This part joins one arm and one landing leg to the frame of a 30 kg spraying drone. Take x along the arm, outward, with x = 0 at the corner of the body, and z up.

- Frame: two plates with inner faces at z = ±20. Each has M4 screws at x = -21, y = ±19. The plates end at x = -10.5.
- Arm: a 30 mm carbon tube on the x axis, running right through to a second support between the plates, centred at x = -96. The next fitting on it starts at x = 38 and may touch yours.
- Leg: a 25 mm carbon tube whose axis crosses the arm's at x = 14 and splays outward by 10 degrees. Its foot is 389 mm down that axis.
- Body covers: they leave a 40.5 mm round opening at x = 0.

A rotor lifts with 132 N at x = 434. In a bad landing one foot takes the whole craft, 294 N. The arm mustn't turn in the fitting. Expect spray chemicals and washing. We need 1,200 a year.

Two tube sockets at an angle and a flat tail would waste most of a milled block. At 1,200 a year a gravity die casting in A356 pays. It parts on the plane through both tube axes, with 2 degrees of draft on the tail and saddle, and is powder coated. The bores, holes and milled faces are masked, as a coat of 0.06 mm a side would take 0.12 mm from bores that have 0.1 mm to spare.

The tail is cast 1.6 mm over on each side and milled to 40 mm between the plates. Four M4 threads, 12 mm deep, take the screws. At full lift they react 132 x 0.455 = 60 N m together with the tube's inner support.

The collar is 39 mm across, which passes the covers' opening, and leaves 4.4 mm of wall round a 30.1 mm bore. The 0.1 mm is for adhesive. A 3 mm cross hole takes a pin that clocks and locks the tube.

The leg socket is 31 mm outside and holds 62 mm of the leg. Its bore stops short of the arm's bore, so the two stay separate. A saddle ties the socket to the collar.

The model, in build123d:

```python
"""Corner fitting."""

import functools
from build123d import *

TUBE_D = 30
LEG_D = 25
LEG_SPLAY = 10
LEG_TOP = 20
BOND = 0.1  # play of a bonded seat
LEAD_IN = 0.5
PITCH = {2: 0.4, 3: 0.5, 4: 0.7, 5: 0.8}
TUBE_PIN = (3, 10)
PLATE_Z = 20
TAIL_X, TAIL_W, TAIL_SCREW_Y, TAIL_THREAD, TAIL_STOCK, CAST_DRAFT = (-28, -14), 47, 19, 12, 1.6, 2
COLLAR_D, COLLAR_L = 39, 38
LEG_X, LEG_SOCKET_D, LEG_SOCKET_L = 14, 31, 82
SADDLE_X, SADDLE_W, SADDLE_Z = (2, 37), 33, -34
LOW = (Align.CENTER, Align.CENTER, Align.MIN)
HIGH = (Align.CENTER, Align.CENTER, Align.MAX)
ALONG_X, OVER = Rot(0, 90, 0), Rot(0, 180, 0)


def turned(points):
    """A solid of revolution about z from its (radius, height) corners; a third number rounds the corner."""
    with BuildPart() as solid:
        with BuildSketch(Plane.XZ) as section:
            Polygon(*[corner[:2] for corner in points], align=None)
            for r, z, blend in (corner for corner in points if len(corner) > 2):
                fillet(section.vertices().sort_by_distance((r, z))[0], blend)
        revolve(axis=Axis.Z)
    return solid.part


@functools.cache
def tapped_hole(d, depth, core=None, drilled=None):
    """A blind tapped hole going down from z = 0, with the drill's run-out and point."""
    core = core or d - PITCH[d]
    drilled = drilled or depth + 3 * PITCH[d]
    return turned([(0, 0), (d / 2, 0), (d / 2, -depth), (core / 2, -depth), (core / 2, -drilled), (0, -drilled - 0.3 * core)])


def seat(d, depth):
    """A flat-bottomed bore going down from z = 0, with its lead-in."""
    return turned([(0, 0), (d / 2 + LEAD_IN, 0), (d / 2, -LEAD_IN), (d / 2, -depth), (0, -depth)])


TAIL_SCREW_X = sum(TAIL_X) / 2
LEG_PLACE = Pos(LEG_X, 0, 0) * Rot(0, -LEG_SPLAY, 0)


def corner_blank(stock=0):
    """The corner fitting's outside, with so much stock on the sockets' ends; the tail always has its own. It parts on y = 0."""
    with BuildPart() as blank:
        with Locations(Pos(TAIL_SCREW_X, 0, 0) * ALONG_X):
            Cylinder(COLLAR_D / 2, COLLAR_L + stock - TAIL_SCREW_X, align=LOW)
        for (x0, x1), (z0, z1), width in ((TAIL_X, (-PLATE_Z - TAIL_STOCK, PLATE_Z + TAIL_STOCK), TAIL_W), (SADDLE_X, (SADDLE_Z, -5), SADDLE_W)):
            with BuildSketch(Plane.XZ) as side:
                with Locations(((x0 + x1) / 2, (z0 + z1) / 2)):
                    RectangleRounded(x1 - x0, z1 - z0, 1.5 if z1 < 0 else 0.9)
            extrude(side.sketch, amount=width / 2, both=True, taper=CAST_DRAFT)
        with Locations(LEG_PLACE * Pos(0, 0, SADDLE_Z + 4)):
            Cylinder(LEG_SOCKET_D / 2, LEG_SOCKET_L + stock + SADDLE_Z + 4, align=HIGH)
    return blank.part


with BuildPart() as fitting:
    add(corner_blank())
    with Locations((TAIL_SCREW_X, 0, PLATE_Z + 2), (TAIL_SCREW_X, 0, -PLATE_Z - 2)):
        Box(TAIL_X[1] - TAIL_X[0] + 2, TAIL_W, 4, mode=Mode.SUBTRACT)
    with Locations(Pos(COLLAR_L, 0, 0) * ALONG_X):
        add(seat(TUBE_D + BOND, COLLAR_L - TAIL_X[0] + 1), mode=Mode.SUBTRACT)
    with Locations(LEG_PLACE * Pos(0, 0, -LEG_SOCKET_L) * OVER):
        add(seat(LEG_D + BOND, LEG_SOCKET_L - LEG_TOP), mode=Mode.SUBTRACT)
    with Locations(*[Pos(TAIL_SCREW_X, y, 0) * side * Pos(0, 0, PLATE_Z) for y in (-TAIL_SCREW_Y, TAIL_SCREW_Y) for side in (Rot(), OVER)]):
        add(tapped_hole(4, TAIL_THREAD), mode=Mode.SUBTRACT)
    with Locations(Pos(TAIL_SCREW_X, 0, 0) * Rot(-90, 0, 0)):
        Cylinder(TUBE_PIN[0] / 2, TAIL_W, align=LOW, mode=Mode.SUBTRACT)

result = fitting.part
```
